Behind each stiff board of a folding solar panel, 346 x 522.5 mm, a soft layer has to fill the space up to the rear cloth, so that the wires and a potted junction there neither show as ridges nor take the knocks. From the board's centre, the junction stands 1.5 mm proud and reaches down to y = 215; two wires of 1.5 mm diameter cross the top no lower than y = 221, and in the upper corners, beyond 145 mm from the centre line, they turn down toward the next board, reaching y = 131 in the corner where they arrive. It sees showers, -40 to +70 C and daily folding, and 60,000 are needed a year.

The layer has to be level with the wires and the junction, so it is 1.5 mm thick. Closed-cell foam takes up little water from a shower and adds little weight. A steel-rule die cuts it from sheet.

It covers the board's full width from the bottom edge up to y = 212, which leaves 3 mm to the junction and more to the crossing wires. Each upper corner is notched 35 mm wide and 92 mm deep, to x = 138 and y = 120. The wires there keep about 6 mm at the side and 10 mm below.

Both corners are notched alike, so the mat can go in either face up. The two lower corners and the inner corners of the notches have a 3 mm radius.

The model, in FreeCAD:

```python
"""Foam mat."""

import FreeCAD as App
import Part
from FreeCAD import Vector

HEIGHT = 528
CLOTH = 0.5
FOAM = 1.5
BOARD_T = 1.2
EVA = 0.55
FILM = 0.2
Z_BOARD = CLOTH + FOAM
Z_MELT = Z_BOARD + BOARD_T + EVA
COVER = Z_MELT + EVA + FILM
EDGE_R = COVER / 2 + CLOTH
PANEL_W, PANEL_H, CORNER_R = 346, HEIGHT - 2 * EDGE_R, 3
MAT_TOP, MAT_NOTCH = 212, (35, 92)  # the wires run above the mats, and through a notch at their corners


def rounded_plate(width, height, x, y):
    plate = Part.makeBox(width, height, FOAM, Vector(x, y, 0))
    uprights = [e for e in plate.Edges if e.BoundBox.ZLength > FOAM / 2]
    return plate.makeFillet(CORNER_R, uprights)


notches = [
    rounded_plate(2 * MAT_NOTCH[0], 2 * MAT_NOTCH[1], x - MAT_NOTCH[0], MAT_TOP - MAT_NOTCH[1])
    for x in (-PANEL_W / 2, PANEL_W / 2)
]

result = rounded_plate(PANEL_W, MAT_TOP + PANEL_H / 2, -PANEL_W / 2, -PANEL_H / 2).cut(notches)
Part.show(result)
```
